Three pins lift a wafer off its chuck for a robot. Each carries a soft tip, which is a separate part. Heights are measured from the top of the ring that carries the pins, in mm.

- Ring: 6 thick, with an M3 thread right through; it moves up by 15.
- Tip: 4 across and 8 long, with a blind bore of 2.5, 5 deep. It is pressed on and must not stay on the wafer. Its top has to stand at 32.
- Chuck: holes of 5.5, from 33 to 40 with the ring down.
- The pin must be changeable with a small spanner.
- Load: 0.5 N down; a careless robot blade may push 5 N sideways at the tip's top.
- ISO class 3 room, wiped with isopropanol.
- 75 a year.

A slim round part with a thread is lathe work, and 303 cuts cleanly and needs only passivating.

The stem is 4 mm thick, like the tip, so it passes the chuck's hole with 0.75 mm all round. It ends at 24 mm, where the tip seats and brings the top to 32 mm. The 5 N push is hardest on the 2.3 mm neck above the thread: even with no help from the foot's seat it sees 5 × 33 / 1.19 = 139 MPa, where 303 yields at about 240 MPa.

At its foot the pin widens to 6 mm over a height of 5 mm. That gives it a square seat on the ring and room for two flats, 5 mm across, for the spanner. Even with the ring raised, the foot stays 12 mm below the chuck.

The tip's spigot is 2.54 mm thick, 0.04 mm over its bore. Under it lies a groove of 2.1 mm into which the tip's mouth closes, so the tip is held by shape as well as by friction.

The part in build123d (millimetres):

```python
"""Lift pin."""

from build123d import *

CUT = Mode.SUBTRACT


def both(*values):
    return [side * v for v in values for side in (-1, 1)]


BEVEL = 0.5
RING_T = 6
PIN_D = 4
PIN_H = 24
PIN_NECK = 2.3
PIN_RELIEF = 1
PIN_FOOT_R, PIN_FOOT_H, PIN_FLATS = 3, 5, 5
TIP_BORE = 2.5
TIP_PRESS = 0.04
STEM_H, STEM_NECK, STEM_GROOVE = 4.5, 2.1, (PIN_H, PIN_H + PIN_RELIEF)  # the tip's mouth closes into this ring groove


def block(x, y, z, mode=Mode.ADD):
    with Locations((sum(x) / 2, sum(y) / 2, sum(z) / 2)):
        Box(abs(x[1] - x[0]), abs(y[1] - y[0]), abs(z[1] - z[0]), mode=mode)


def outline(*corners):
    """A sketch through (u, v) or (u, v, radius)."""
    turn = sum(a[0] * b[1] - b[0] * a[1] for a, b in zip(corners, corners[1:] + corners[:1]))
    with BuildSketch() as s:
        Polygon(*[c[:2] for c in corners][::1 if turn > 0 else -1], align=None)
        for u, v, r in (c for c in corners if len(c) == 3):
            fillet(s.vertices().sort_by_distance((u, v, 0))[0], r)
    return s.sketch


def turned(*corners, mode=Mode.ADD):
    """Revolves (r, z) about z."""
    revolve(Plane.XZ * outline(*corners), Axis.Z, mode=mode)


stem, neck, barb, top = (TIP_BORE + TIP_PRESS) / 2, STEM_NECK / 2, STEM_GROOVE[1], PIN_H + STEM_H
with BuildPart() as p:
    turned((0, -RING_T), (1.2, -RING_T), (1.5, 0.3 - RING_T), (1.5, -PIN_RELIEF), (PIN_NECK / 2, -PIN_RELIEF), (PIN_NECK / 2, 0),
           (PIN_FOOT_R, 0), (PIN_FOOT_R, PIN_FOOT_H), (PIN_D / 2, PIN_FOOT_H + 1), (PIN_D / 2, PIN_H),
           (neck, PIN_H), (neck, barb), (stem, barb), (stem, top - BEVEL), (neck, top), (0, top))
    for s in (-1, 1):
        block((s * PIN_FLATS / 2, s * PIN_FOOT_R), both(PIN_FOOT_R), (1, PIN_H), CUT)

result = p.part
```
